Wiring on the left side of a robot's forearm needs a removable cover that survives spatter and knocks against clamps. The side face is bounded by a band round three circles, measured from the wrist pivot: radius 60 at the pivot, radius 60 at 332 mm behind and 42 up, and radius 44 at 345 behind and 2 down. Nine M4 threads lie 6 mm inside that edge, and a gasket takes 0.85 mm. A plug block stands 13 mm out of the face, and the pivot's flange with its screw heads 8 mm. We need 300 a year.

The outline is round everywhere, so bent sheet would need a welded rim. A sand casting in A356 gives rim, wall and rounded edge in one piece, and it takes a knock better than thin sheet.

The cover follows the face's edge, about 452 x 162 mm, and is 18 mm deep. A 4 mm wall leaves 14 mm inside. With the gasket that clears the plug block by nearly 2 mm.

The rim is 13 mm wide and faced flat for the gasket. Each screw sits in an open notch 8 mm wide, milled down to 9 mm above the rim. The 4 mm heads end 5 mm below the outer face, where clamps don't reach them, and the screws can be short.

An 11 mm rim would leave only 1.3 mm of metal between each notch and the room inside. A sand core can lie 1 mm off, so a notch might break through and let dirt in. The 13 mm rim leaves 3.3 mm there, and still clears the pivot's flange, 86 mm across, by 4 mm.

A 9 mm radius round the outer edge lets the arm slide off an obstacle. The sides have 2° of draft.

The part in CadQuery (millimetres):

```python
"""Cable cover. x runs forward along the forearm, with the wrist pivot at x = 1000, z = 0, and z is up; the rim lies at y = 72.85, and the cover reaches out toward +y."""

import math
import cadquery as cq

CLEAR = {4: 4.5}  # ISO 273 clearance holes
DRAFT = 1.5  # of the forearm's sides; the cover's own have 2


def polar(r, angle):
    return cq.Vector(r * math.cos(math.radians(angle)), r * math.sin(math.radians(angle)))


def hull(plane, circles, grow=0):
    """The outline that a band takes round circles (x, y, r), given counter-clockwise."""
    rounds = [(cq.Vector(x, y), r + grow) for x, y, r in circles]
    pairs = list(zip(rounds, rounds[1:] + rounds[:1]))
    normals = [
        math.degrees(math.atan2((b - a).y, (b - a).x) - math.acos((ra - rb) / (b - a).Length))
        for (a, ra), (b, rb) in pairs
    ]
    outline = plane
    for k, (a, ra) in enumerate(rounds):
        start, turn = normals[k - 1], (normals[k] - normals[k - 1]) % 360
        first, middle, last = (a + polar(ra, start + turn * t) for t in (0, 0.5, 1))
        outline = outline.lineTo(first.x, first.y) if k else outline.moveTo(first.x, first.y)
        outline = outline.threePointArc((middle.x, middle.y), (last.x, last.y))
    return outline.close()


def lean(height, angle=DRAFT):
    """What draft takes off a wall over that height."""
    return height * math.tan(math.radians(angle))


FOREARM = 1000
GASKET_FITTED = 0.85
FORK_SIDE = 72
FORK = [(655, -2, 46), (FOREARM, 0, 62), (668, 42, 62)]  # side outline: chin, wrist, hump
SIDE_GROW = -lean(FORK_SIDE)  # the outline at the covers' faces
COVER_RIM, COVER_WALL, COVER_INSET = 13, 4, 6  # the rim leaves 3.3 between the notches and the cored room
DEEP, EDGE, GRIP = 18, 9, 9
COVER_FACE = FORK_SIDE + GASKET_FITTED
RIM = hull(cq.Workplane("XY"), FORK, SIDE_GROW - COVER_INSET).val()
COVER_PLACES, NOTCH = [k / 9 + 0.035 for k in range(9)], 8  # along the rim; each screw head lies in an open notch
COVER_SPOTS = [RIM.positionAt(t) for t in COVER_PLACES]
NOTCH_MOUTHS = [RIM.positionAt(t) + RIM.tangentAt(t).cross(cq.Vector(0, 0, 1)) * 12 for t in COVER_PLACES]


def cover_body(grow, deep, edge):
    """A side cover as cast: the fork's outline carried on outward, with a full round edge; or the cored room in it."""
    return (
        hull(cq.Workplane("XZ", origin=(0, COVER_FACE, 0)), FORK, grow)
        .extrude(-deep, taper=2)
        .faces(">Y")
        .edges()
        .fillet(edge)
    )


body = cover_body(SIDE_GROW, DEEP, EDGE)
room = cover_body(SIDE_GROW - COVER_RIM, DEEP - COVER_WALL, max(EDGE - COVER_RIM + 2, 4))
cover = body.cut(room)

floor = (0, COVER_FACE + GRIP, 0)
for ends in zip(COVER_SPOTS, NOTCH_MOUTHS):
    notch = hull(cq.Workplane("XZ", origin=floor), [(p.x, p.y, NOTCH / 2) for p in ends]).extrude(-DEEP)
    cover = cover.cut(notch)

holes = (
    cq.Workplane("XZ", origin=floor)
    .pushPoints([(p.x, p.y) for p in COVER_SPOTS])
    .circle(CLEAR[4] / 2)
    .extrude(GRIP)
)

result = cover.cut(holes)
```
